This pin joins an air cylinder's tail to its clevis. The clevis is 18 mm wide over its ears, each 2.5 mm thick, with slots 4.05 mm wide. The tail between them is 11.9 mm wide and has a 4 mm hole. The pin stands vertically and goes in from above. It must come out by hand for service, without a press, and must not work loose while the cylinder cycles.

The cylinder pushes with 111 N and pulls with 91 N across the pin. The pin has to slide a little in the slots, so it can't be fixed to the ears. For retention we stock DIN 6799 size 3.2 clips, 0.6 mm thick. The machine runs indoors in dry air, and we need 20 a year.

A head on top and a clip below let gravity help: if the clip is lost, the pin stays in. The shank is 3.96 mm, free in the 4 mm hole and in the slots. Treated as a beam over the 15.5 mm between the ears' middles, 111 N gives 430 N mm on 6.1 mm³, about 70 MPa, which stainless 303 carries easily.

The head is 5.6 mm across and 1 mm thick, wider than the slot. The clip groove is 3.2 mm in diameter and 0.7 mm wide, and starts 18.1 mm under the head, so the ears are never pinched and the pin can slide. Another 1.7 mm of shank beyond the groove backs the clip, with a 0.5 mm chamfer to find the holes. Head, shank and groove are turned from bar in one chucking.

The model, in OpenSCAD:

```openscad
// Anchor pin. Head above z = 0.

$fn = 96;

LEAD_IN = 0.5;
ANCHOR_W = 18;
PIN_D = 4;
PIN_PLAY = 0.04;
PIN_HEAD_D = 5.6;
PIN_HEAD_H = 1;
CLIP_GROOVE_D = 3.2;
CLIP_GROOVE_W = 0.7;
CLIP_FLOAT = 0.1;
PIN_END = 2.5;

r = (PIN_D - PIN_PLAY) / 2;
groove = -ANCHOR_W - CLIP_FLOAT;
end = -ANCHOR_W - PIN_END;

rotate_extrude()
    difference() {
        polygon([
            [0, PIN_HEAD_H],
            [PIN_HEAD_D / 2, PIN_HEAD_H],
            [PIN_HEAD_D / 2, 0],
            [r, 0],
            [r, end + LEAD_IN],
            [r - LEAD_IN, end],
            [0, end]
        ]);
        translate([CLIP_GROOVE_D / 2, groove - CLIP_GROOVE_W])
            square([PIN_D - CLIP_GROOVE_D / 2, CLIP_GROOVE_W]);
    }
```
